An exercise glove bends each finger with an air-filled actuator along its back. The actuator is one piece over the whole digit; this is the span that repeats between two holders, 21 times in a glove and 420,000 times a year.

- The holders are 21.5 mm apart, centre to centre. Each grips a round neck of 10 mm over 2.75 mm to either side of its centre.
- The axis runs 16.5 mm above the line about which the cloth bends.
- The neighbouring finger leaves about 22 mm of width.
- The span must bend 45° toward the palm under 75 kPa and still give 0.04 N·m there.
- Under 50 kPa of vacuum it must pull straight and 10° beyond.
- No airtight joints between spans.
- The shop cannot blow-mould elastic materials.

Pushing one way and pulling the other calls for folds, so 16 mm of the span carries four V folds at 4 mm pitch, between plain 10 mm necks.

Crests of 21 mm use the width there is. The mean diameter of 15.5 mm gives 189 mm² x 0.075 N/mm² = 14 N, or 0.23 N·m about the cloth before the folds' own stiffness. Net, I estimate 0.05 N·m at 45°, to be tested.

At 45° the outermost line opens by 27 mm x 0.785 = 21 mm, 5.3 mm a fold. Each fold has nearly 13 mm of wall to unfold from its 4 mm pitch, so it bends open and need not stretch flat. Crests are rounded to R1 and roots to R0.4. Fatigue life needs a cycle test.

The wall is 0.6 mm of TPU, 85 Shore A. The whole actuator is injected round a soluble core: a solid one, 19.8 mm over its crests, would have to leave through an 8.8 mm bore.

The model, in CadQuery:

```python
"""Bellows."""

import math
import cadquery as cq

PITCH = 21.5
FOLDS, FOLD_PITCH, CREST_D, CREST_R = 4, 4, 21, 1  # V folds between two blocks
ROOT_D, ROOT_R = 10, 0.4  # of the folds, and of the plain neck under each block
BELLOWS_T = 0.6  # for TPU of 85 Shore A, 20 MPa
FOLD_X = (PITCH - FOLDS * FOLD_PITCH) / 2  # where a neck ends and the folds begin


def bellows_body(inset=0):
    """What a bellows' wall encloses over one gap, this far under its outer face:
    x along it from the middle of the block behind."""
    hollow, round_, neck = ROOT_R + inset, CREST_R - inset, ROOT_D / 2 - inset
    root_y, crest_y = ROOT_D / 2 + ROOT_R, CREST_D / 2 - CREST_R
    run, climb = FOLD_PITCH / 2, crest_y - root_y
    flank = math.atan2(climb, run) + math.asin((hollow + round_) / math.hypot(run, climb))
    root_dx, root_end = hollow * math.sin(flank), root_y - hollow * math.cos(flank)
    crest_dx, crest_end = round_ * math.sin(flank), crest_y + round_ * math.cos(flank)

    line = cq.Workplane("XY").lineTo(0, neck).lineTo(FOLD_X, neck)
    for k in range(FOLDS):
        start = FOLD_X + k * FOLD_PITCH
        crest, end = start + run, start + FOLD_PITCH
        line = (
            line.tangentArcPoint((start + root_dx, root_end), relative=False)
            .lineTo(crest - crest_dx, crest_end)
            .threePointArc((crest, crest_y + round_), (crest + crest_dx, crest_end))
            .lineTo(end - root_dx, root_end)
        )
    return (
        line.tangentArcPoint((PITCH - FOLD_X, neck), relative=False)
        .lineTo(PITCH, neck)
        .lineTo(PITCH, 0)
        .close()
        .revolve(360, (0, 0, 0), (1, 0, 0))
    )


def bellows_span():
    """What lies of a bellows over one gap, with the block behind it at the origin."""
    return bellows_body().cut(bellows_body(BELLOWS_T))


bellows = bellows_span()

result = bellows
```
